This partition separates the high-voltage bay of an RF box from the sensor bay in front. Datum: the case's lower front left corner, x right, y back, z up, mm.
- Its rear face is at y 160. A live bracket starts at y 180, at 4.3 kV peak; keep 10 mm away.
- An 8 mm input rod at 387 V rms passes through at x 274, z 30, in a 12 mm plastic bush.
- A sensor board in front stands on three M3 standoffs: x 258, z 20/90; x 298, z 90. It must stay centred on the rod.
- Walls in front, M3: x 237, z 52/150; x 295.5, z 55. Drive wall behind, M3: x 315, z 30/150. The nuts are in those walls.
- Cover, underside z 176: M3 at x 204/285, y 147. Base, top z 6: M4 cap screws from above at x 218/315, y 147.
- Surroundings 5 to 40 °C; no load beyond the small parts it holds. 300 a year.

Three walls, a board and the input rod all meet at this partition, so hole position matters more than strength. Laser cutting puts the rod's hole and the standoff holes in one sheet in one setting, which keeps the board centred on the rod. The sheet is 2.5 mm 5052 aluminium with a conductive coat, so the screen is earthed through its screws.

It runs from x 190 to 322, far enough to overlap the drive wall's flange. The sides have no flanges, because the neighbouring walls bring theirs. Only top and bottom are folded, 20 mm deep, for cover and base.

Both flanges point forward. The rear stays flat, 20 mm from the live bracket.

The bush hole is 12.3 mm, a loose fit for the 12 mm bush, and leaves 2.15 mm between rod and metal. Two 8 mm holes in the top flange stand over the foot screws, whose 7 mm heads drop through.

The model, in FreeCAD:

```python
"""Cross wall. The origin is the middle of its rear face, at x 256, y 160, z 91 in the case; here x points right, y up and z forward."""

import math
import FreeCAD as App
import Part
from FreeCAD import Vector

H = 178
BASE_T, COVER_T, WALL = 6, 2, 2.5
TOP = H - COVER_T
WALL_H, MID = TOP - BASE_T, (TOP + BASE_T) / 2
BEND, FLANGE = 2 * WALL, 20  # outside radius and depth of the walls' flanges
INSET = 13  # screw lines, from a wall's outer face
SENSOR_X, DRIVE_X, HOOD_X = 250, 302, 308.5  # outer faces of the inner walls
CROSS_X = 190
CLEAR = {3: 3.4, 4: 4.5}
CLINCH = {3: 4.2}  # holes for clinch nuts and standoffs
ACCESS_D = 8  # passes screw and driver through a top flange to the foot below
RF_IN = (274, 30)
BUSH_D = 12
SENSOR_HOLES = [(258, 20), (258, 90), (298, 90)]

LENGTH = DRIVE_X + FLANGE - CROSS_X
MID_X = (CROSS_X + DRIVE_X + FLANGE) / 2

# x along the case
COVER_SEATS = [204, 285]
FOOT_SEATS = [218, DRIVE_X + INSET]
# x and height in the case
CROSS_SEATS = {"sensor": [(SENSOR_X - INSET, z) for z in (52, 150)], "hood": [(HOOD_X - INSET, 55)],
               "drive": [(DRIVE_X + INSET, z) for z in (30, 150)]}


def tray(length, h):
    """A wall length x h with a flange bent forward along its top and bottom edges."""
    def point(y, z):
        return Vector(-length / 2, y, z)

    def line(a, b):
        return Part.LineSegment(point(*a), point(*b)).toShape()

    def bend(a, b, side, r):
        s = r * math.sin(math.radians(45))
        middle = point(side * (y0 + s), BEND - s)
        return Part.Arc(point(*a), middle, point(*b)).toShape()

    y0, y1, y2 = h / 2 - BEND, h / 2 - WALL, h / 2
    profile = Part.Wire([
        line((y2, FLANGE), (y2, BEND)),
        bend((y2, BEND), (y0, 0), 1, BEND),
        line((y0, 0), (-y0, 0)),
        bend((-y0, 0), (-y2, BEND), -1, BEND),
        line((-y2, BEND), (-y2, FLANGE)),
        line((-y2, FLANGE), (-y1, FLANGE)),
        line((-y1, FLANGE), (-y1, BEND)),
        bend((-y1, BEND), (-y0, WALL), -1, WALL),
        line((-y0, WALL), (y0, WALL)),
        bend((y0, WALL), (y1, BEND), 1, WALL),
        line((y1, BEND), (y1, FLANGE)),
        line((y1, FLANGE), (y2, FLANGE)),
    ])
    return Part.Face(profile).extrude(Vector(length, 0, 0))


def wall_holes(points, d):
    """Drills through the wall itself."""
    return [Part.makeCylinder(d / 2, 3 * WALL, Vector(x - MID_X, z - MID, -WALL)) for x, z in points]


def flange_holes(columns, d, side):
    """Drills through the top (side 1) or bottom (side -1) flange."""
    return [Part.makeCylinder(d / 2, 2 * BEND, Vector(x - MID_X, side * (WALL_H / 2 - BEND), INSET), Vector(0, side, 0))
            for x in columns]


drills = flange_holes(COVER_SEATS, CLINCH[3], 1) + wall_holes(SENSOR_HOLES, CLINCH[3])
drills += wall_holes(sum(CROSS_SEATS.values(), []), CLEAR[3])
drills += flange_holes(FOOT_SEATS, CLEAR[4], -1) + flange_holes(FOOT_SEATS, ACCESS_D, 1)
drills += wall_holes([RF_IN], BUSH_D + 0.3)

result = tray(LENGTH, WALL_H).cut(drills)
Part.show(result)
```
